This is the long wall of a sealed, oil-filled transformer tank, which also has to cool it.

- Inside the tank is 1520 long. The end walls' edges, 1.5 thick, must be covered too.
- A 12 mm floor plate is set inside the wall's foot. The lid seats on the wall's top edge, 1478 above the foot.
- A bolting rim surrounds the wall from 1462 to 1474 up.
- Nothing may stand more than 210 outside the tank's inner face.

The wall's share of the loss is 5.5 kW, given off to still air at up to 40 °C. Its share of the oil, 350 litres, must be free to swell over an 80 K rise. The relief valve opens at 0.3 bar. No separate expansion vessel. Outdoors; 240 a year.

A flat wall has only 2.2 m², which would mean 2.5 kW/m². Hollow fins solve the cooling and the swelling together. The wall is folded from 1.5 mm mild steel coil, and the fins' ends are welded shut. Folds run to the sheet's edge, so the flat borders at foot and top are strips 20 high, welded on.

There are 33 fins at a pitch of 45, each 208 deep inside with a 6 mm oil gap. They reach 209.5, within the 210. Their flanks give 33 x 2 x 1.438 x 0.208 = 19.7 m², or 280 W/m².

At 0.0007 per K, 350 litres swell by about 20 litres. That moves the flanks 1 mm on average.

The fins stop 20 short of foot and top, which clears the rim, and stiffen the wall as upright ribs.

The weak point is a flank's bending: at 0.3 bar it nears 290 N/mm² as a clamped strip, above yield. Low in the fins the oil's own head adds 0.1 bar, which makes it about 390 N/mm². Relief pressure must be proved by test, on a tank full of oil.

CAD program (build123d, mm):

```python
"""Tank side wall."""

from build123d import *

CUT = Mode.SUBTRACT


def row(count, pitch, middle=0):
    return [middle + (k - (count - 1) / 2) * pitch for k in range(count)]


TANK_L = 1520
TANK_H = 1466
TANK_FLOOR_T = 12
FIN_T = 1.5
FIN_GAP = 6
FIN_PITCH = 45
FIN_DEPTH = 208
FIN_RIM = 20
SIDE_FINS = 33


def block(xs, ys, zs, mode=Mode.ADD):
    """A box between the given faces, on the piece that is being built."""
    with Locations((min(xs), min(ys), min(zs))):
        Box(*(abs(b - a) for a, b in (xs, ys, zs)), align=Align.MIN, mode=mode)


length = TANK_L + 2 * FIN_T
fins = SIDE_FINS

height = TANK_FLOOR_T + TANK_H
with BuildPart() as piece:
    block((0, length), (0, FIN_T), (0, height))
    with Locations(*[(x, 0, height / 2) for x in row(fins, FIN_PITCH, length / 2)]):
        on_wall = (Align.CENTER, Align.MIN, Align.CENTER)
        Box(FIN_GAP + 2 * FIN_T, FIN_DEPTH + FIN_T, height - 2 * FIN_RIM, align=on_wall)
        Box(FIN_GAP, FIN_DEPTH, height - 2 * (FIN_RIM + FIN_T), align=on_wall, mode=CUT)

result = piece.part
```
